Two side brushes on a floor robot each need an upright drive piece, 400,000 a year in all, that takes a 1.5 mm round belt from a 10 mm pulley at 437 rpm and turns the brush at about 200 rpm. Heights are from the floor: the belt runs at 51.7 mm, and a plastic tower ending at 49.5 mm guides the piece in a bore that narrows from 7.0 mm at its top to 6.3 mm at 15 mm, while a post at 54.2 mm backs it from above. The brush has a hexagonal socket 5.2 mm across flats from 7.7 to 14.7 mm and a closed floor at 3.9 mm, must push on and pull off by hand, and passes at most 13 mN m before the belt slips, amid dust and hair.

The speeds ask for 437/200 = 2.2, so the belt runs on a 22 mm diameter. Pulley, spindle and brush coupling are one acetal moulding, which runs well in a plastic tower and is springy enough for a snap.

The spindle is 6 mm across at its lower end and widens upward by 0.6° a side. This matches the tower's taper and keeps 0.3 mm of play along its length. It is cored from both ends to a web near mid-height, which keeps the wall even. The pulley is 4 mm high, hollowed to a 1.4 mm web with four ribs.

Below, a 5 mm hexagon carries the torque. A slit about 2 mm wide divides it into two prongs with 0.5 mm barbs that catch under the brush's socket. I estimate 15 N to push a brush on and 25 N to pull it off, both to be tested. The post above takes the push after 0.5 mm.

CAD program (CadQuery, mm):

```python
"""Brush pulley."""

import math
import cadquery as cq

RIB = 1.2
RIB_DRAFT = 0.6
LEAD = 0.3  # lead-in chamfers
BELT_D = 1.5
BRUSH_PULLEY_D = 22
BRUSH_PULLEY_H = 4
BELT_Z = 51.7
SPINDLE_D = 6
SPINDLE_WEB_Z = 27
HEX_AF = 5
HEX_Z = (7.7, 14.7)
PRONG_Z, PRONG_SLIT, PRONG_BARB, PRONG_W = 5.3, 2, 0.5, 2.6  # the spindle's split end, which a brush clicks on


def slope(angle):
    return math.tan(math.radians(angle))


def post(d, root, tip, angle=RIB_DRAFT):
    """A round post or pin, d across at its tip."""
    profile = [(0, root), (d / 2 + abs(tip - root) * slope(angle), root), (d / 2, tip), (0, tip)]
    return cq.Workplane("XZ").polyline(profile).close().revolve(360, (0, 0), (0, 1))


def belt_groove(d, z):
    """A round-bottomed groove for a cord whose middle runs on diameter d."""
    r = 0.56 * BELT_D
    x = d / 2 - BELT_D / 2 + r
    return (
        cq.Workplane("XZ")
        .moveTo(x, z + r)
        .threePointArc((x - r, z), (x, z - r))
        .lineTo(x + 3, z - r - 0.3)
        .lineTo(x + 3, z + r + 0.3)
        .close()
        .revolve(360, (0, 0), (0, 1))
    )


def make_brush_pulley():
    """A ribbed pulley on a hollow spindle. Its hexagon is split into two barbed prongs: a brush should go on with about 15 N and off with 25."""
    under, top, r = BELT_Z - BRUSH_PULLEY_H / 2, BELT_Z + BRUSH_PULLEY_H / 2, BRUSH_PULLEY_D / 2
    pulley = cq.Workplane("XY", origin=(0, 0, under)).circle(r + 1.2).extrude(BRUSH_PULLEY_H)
    pulley = pulley.cut(belt_groove(BRUSH_PULLEY_D, BELT_Z))

    face = cq.Workplane("XY", origin=(0, 0, top))
    depth = BRUSH_PULLEY_H - 1.4
    pockets = (
        face.circle(r - 2.2).circle(3.4).extrude(-depth)
        .cut(face.rect(2 * r, RIB).extrude(-depth))
        .cut(face.rect(RIB, 2 * r).extrude(-depth))
    )
    pulley = pulley.cut(pockets).union(post(SPINDLE_D, under, HEX_Z[1]))

    end = cq.Workplane("XY", origin=(0, 0, PRONG_Z))
    drive = (
        end.polygon(6, HEX_AF / math.cos(math.radians(30)))
        .extrude(HEX_Z[1] - PRONG_Z)
        .faces("<Z").edges().chamfer(LEAD)
    )
    flat, nose = HEX_AF / 2, HEX_Z[0] - PRONG_BARB
    barb = (
        cq.Workplane("YZ")
        .polyline([
            (flat - 0.2, HEX_Z[0]),
            (flat, HEX_Z[0]),
            (flat + PRONG_BARB, nose),
            (flat + PRONG_BARB, nose - 0.3),
            (flat - 0.2, PRONG_Z + LEAD),
        ])
        .close()
        .extrude(PRONG_W / 2, both=True)
    )
    pulley = pulley.union(drive).union(barb).union(barb.rotate((0, 0, 0), (0, 0, 1), 180))

    slit = end.rect(2 * SPINDLE_D, PRONG_SLIT + 0.2).extrude(HEX_Z[1] - 0.4 - PRONG_Z, taper=RIB_DRAFT)
    return (
        pulley.cut(slit)
        .cut(post(3, top, SPINDLE_WEB_Z + 0.8))
        .cut(post(2.2, PRONG_Z, SPINDLE_WEB_Z - 0.8))
    )


result = make_brush_pulley()
```
